This level shelf ties together the top of a wooden automaton's box and steadies its inner plates; from the box's centre (x right, y back) the walls' inner faces lie at x ±85, y −32 and y 33 mm, with sockets 2.15 mm high, 8 mm long at x 0, ±38 and ±75 in the 3 mm front rail and 2 mm back wall, and 9 mm long at y 0 and ±19.5 in the 3 mm end walls. Tabs 3 mm thick come up from below: 6 mm along y at x −45.5 and 3, y −25 and −10; 8 mm along y at (54.55, −10) and (65.5, −2.4); 6 mm along x at (−21.25, 20.3); others, 5 mm along x, come down at (±22, ±9.9). An arm at y 4 to 7 swings through between x −34 and 16, a jammed crank pushes up with about 50 N at (65.5, −2.4), and 3,000 light shelves are needed yearly.

The sockets are 2.15 mm high, so the shelf is laser-cut from 2 mm plywood, which gives every tab and slot in one cut. Edge tabs are 0.1 mm longer than their sockets and have a 0.4 mm lead-in, so they grip without glue.

Between the slots I cut away what does no work and leave ribs and a 3.5 mm rim. The opening for the swinging arm runs from x −60 to 17.3 and ends at y 8.4, which leaves 1.3 mm at the right and 1.4 mm behind. The slot at (−22, 9.9) opens into it, so that tab is held on three sides only.

The most heavily loaded place is the crank bracket's slot, which takes the upward push of a jam in bending. A narrow rib with 2.5 mm of wood on each side of the slot is too weak there. Held at about y −13 and 31, it is bent with about 350 N·mm by 50 N shared between the slot's ends. On 5 × 2 mm of wood that is some 105 N/mm², and basswood plywood breaks at about 50.

So the openings in front of the slot and to its left stop at x 49, and there is none to its right. That costs about 1 g and leaves 33 mm of wood beside the slot. Even if this spans from front to back, y −32 to 33, without help from the end wall, 50 N bends it with about 720 N·mm, which on 33 × 2 mm is some 33 N/mm². I would still load that spot first on a sample.

The model, in CadQuery:

```python
"""Ceiling. Holds the tops of the hangers and inner plates."""

import math
import cadquery as cq

T, THIN, THICK = 3, 2, 4  # most pieces; lid, back wall, shelves, large cams and second layers; gears, crank and beam. Slots follow each batch of sheet
GRIP = 0.1  # a tab is this much longer than its slot, a pressed bore this much smaller than its shaft
FLOAT = 0.4
LEAD = 0.4  # lead-in on tabs and shaft ends
DEPTH = 70
IN_X, FRONT_Y, BACK_Y = 85, T - DEPTH / 2, DEPTH / 2 - THIN  # inner faces of the walls
TAB, END_TAB, SHORT_TAB = 8, 9, 6
TOP_TABS = (-75, -38, 0, 38, 75)
END_TABS = (-19.5, 0, 19.5)
RIM = 3.5
MODULE = 2
TRANSFER_Z, SMALL_Z, CAM_GEAR_Z = 23, 14, 19


def centres(*teeth):
    return MODULE * sum(teeth) / 2


def leg(hypotenuse, other):
    return math.sqrt(hypotenuse**2 - other**2)


LAY_HEIGHT = 52
CRANK_Y = -2.4
CAMS = LEFT_CAM, RIGHT_CAM = (-45.5, 46), (3, 46)
CAM_GAP = RIGHT_CAM[0] - LEFT_CAM[0]
IDLER = (LEFT_CAM[0] + CAM_GAP / 2, RIGHT_CAM[1] + leg(centres(CAM_GEAR_Z, CAM_GEAR_Z), CAM_GAP / 2))
TRANSFER = (RIGHT_CAM[0] + leg(centres(SMALL_Z, CAM_GEAR_Z), LAY_HEIGHT - RIGHT_CAM[1]), LAY_HEIGHT)
BEAM_Y = -THICK / 2
SWING_Y = BEAM_Y + THICK + THIN  # the slotted arm
WEB_Y = SWING_Y + T + FLOAT
GEAR_Y = WEB_Y + THICK + T
PLATE_Y = GEAR_Y + THICK + FLOAT
TRESTLE_Y = THICK / 2 + 2 * T + FLOAT  # inner faces, each side of the middle
LARGE_X = TRANSFER[0] + centres(TRANSFER_Z) - THICK / 2
SHAFT_PLATE_X = LARGE_X - FLOAT - T
BRACKET_X = 64
HANGER_TABS = (-25, -10)
SHAFT_PLATE_TOP = -10
TRESTLE_TABS = (-22, 22)
TRESTLE_TAB = 5
ARM_SWEEP = 16.3


def area(x0, x1, y0, y1):
    return cq.Workplane("XY").box(x1 - x0, y1 - y0, THIN, centered=False).translate((x0, y0, 0))


def window(x0, x1, y0, y1, radius):
    return area(x0, x1, y0, y1).edges("|Z").fillet(radius)


UP, LEFT, DOWN, RIGHT = 0, 90, 180, 270


def tabs(places, length, way, height=T):
    """Tabs with a lead-in, standing out from those points of an edge."""
    half = (length + GRIP) / 2
    tab = (
        cq.Workplane("XY")
        .polyline([(-half, 0), (half, 0), (half, height - LEAD), (half - LEAD, height), (LEAD - half, height), (-half, height - LEAD)])
        .close()
        .extrude(THIN)
        .rotate((0, 0, 0), (0, 0, 1), way)
        .val()
    )
    return cq.Workplane("XY").pushPoints(places).eachpoint(lambda place: tab.moved(place))


def slots(places, width, height):
    return cq.Workplane("XY").pushPoints(places).rect(width, height).extrude(THIN)


ceiling = (
    area(-IN_X, IN_X, FRONT_Y, BACK_Y)
    .union(tabs([(x, BACK_Y) for x in TOP_TABS], TAB, UP, THIN))
    .union(tabs([(x, FRONT_Y) for x in TOP_TABS], TAB, DOWN))
    .union(tabs([(-IN_X, y) for y in END_TABS], END_TAB, LEFT))
    .union(tabs([(IN_X, y) for y in END_TABS], END_TAB, RIGHT))
    .cut(slots([(x, y) for x, _ in CAMS for y in HANGER_TABS], T, SHORT_TAB))
    .cut(slots([(SHAFT_PLATE_X + T / 2, SHAFT_PLATE_TOP), (BRACKET_X + T / 2, CRANK_Y)], T, TAB))
    .cut(slots([(IDLER[0], PLATE_Y + T / 2)], SHORT_TAB, T))
    .cut(slots([(x, side * (TRESTLE_Y + T / 2)) for x in TRESTLE_TABS for side in (-1, 1)], TRESTLE_TAB, T))
)

left, front, back = RIM - IN_X, FRONT_Y + RIM, BACK_Y - RIM
# No opening goes beyond x 49: the crank bracket pushes up there in a jam
for opening in ((left, -50, front, back), (-41, -1.5, front, -14.5), (7.5, 49, front, -16.5), (-60, -27.5, -4.5, back),
                (-60, ARM_SWEEP + 1, -4.5, TRESTLE_Y), (-15, 18, 13.5, back), (27.5, 49, -8.5, back)):
    ceiling = ceiling.cut(window(*opening, 2))

result = ceiling
```
